Two of these, 10,000 a year, centre a drone's propeller hub that rocks 4 degrees each way about a level axis, and calm it. Each hangs on a 3 mm cross pin in the hub, 9 mm from the rocking axis, and bears on a fixed screw head 5.5 mm wide whose top lies 7.4 mm below the pin's centre when the hub is level. The hub's slot is 6.3 mm wide and leaves 8 mm along its length between a post and the slot's end; contact must never be lost, since a gap would rattle once per turn, and it works in rain and sun.

At 4 degrees the pin moves 9 × sin 4° = 0.63 mm up or down. To stay in touch, the block has to be squeezed by more than that when the hub is level. I let it reach 8.6 mm below the pin's centre, which gives 1.2 mm of squeeze in the 7.4 mm space. There are 7.1 mm of rubber under the pin, so the squeeze runs from 8% to 26% over the whole swing.

That much is needed to keep the block in touch for life. A reach of 8.2 mm would leave only 0.17 mm of squeeze on the rising side. A block moulded 0.2 mm short, whose rubber then takes a set of a quarter, would keep 0.6 × 0.75 = 0.45 mm of squeeze when level and lift off by 0.18 mm. With a reach of 8.6 mm the same losses leave 1.0 × 0.75 = 0.75 mm, which is 0.12 mm more than the pin rises.

Rubber needs room to bulge. The block is 6.2 mm wide in the 8 mm space and 4.8 mm long in the 6.3 mm slot. At the peak of 1.83 / 7.1 = 26% it swells by about 16% each way, and by half as much again at mid-height: to 7.7 mm and 6.0 mm. A block 5.2 mm long would swell to 6.5 mm and press on the slot's walls. It goes 4.1 mm above the pin's centre, enough to wrap the pin and stay on it.

EPDM stands rain and sunlight. The shape is one plain section with a hole, pressed in a two-plate mould parted on its end face. How well it damps at speed has to be tested.

The model, in CadQuery:

```python
"""Damper. A rubber block that hangs on its pin and stands on the head of a hub screw, squeezed by 8 to 26 % over the whole teeter.
The origin is the pin's centre, on one end face of the block; y is up and z runs along the pin. Heights named _Z count from the underside of the drone's motor unit."""

import cadquery as cq

LID_Z = 56
LID_BOSS = 1
SEAT_Z = LID_Z + LID_BOSS
POST_TOP_Z = 73.5
POST_FLOOR = 2
DAMPER_Z = 69.4
DAMPER_PIN_D = 3
DAMPER_W = 6.2
DAMPER_L = 4.8
DAMPER_PRELOAD = 1.2  # the teeter takes 0.63 of it; the rest is for moulding error and set
HUB_SCREW_HEAD = 3
DAMPER_FOOT = SEAT_Z + POST_FLOOR + HUB_SCREW_HEAD - DAMPER_PRELOAD - DAMPER_Z

result = (
    cq.Workplane("XY", origin=(0, DAMPER_FOOT, 0))
    .box(DAMPER_W, POST_TOP_Z - DAMPER_Z - DAMPER_FOOT, DAMPER_L, centered=(True, False, False))
    .edges("|Z")
    .fillet(0.6)
    .cut(cq.Workplane("XY").circle(DAMPER_PIN_D / 2).extrude(DAMPER_L))
)
```
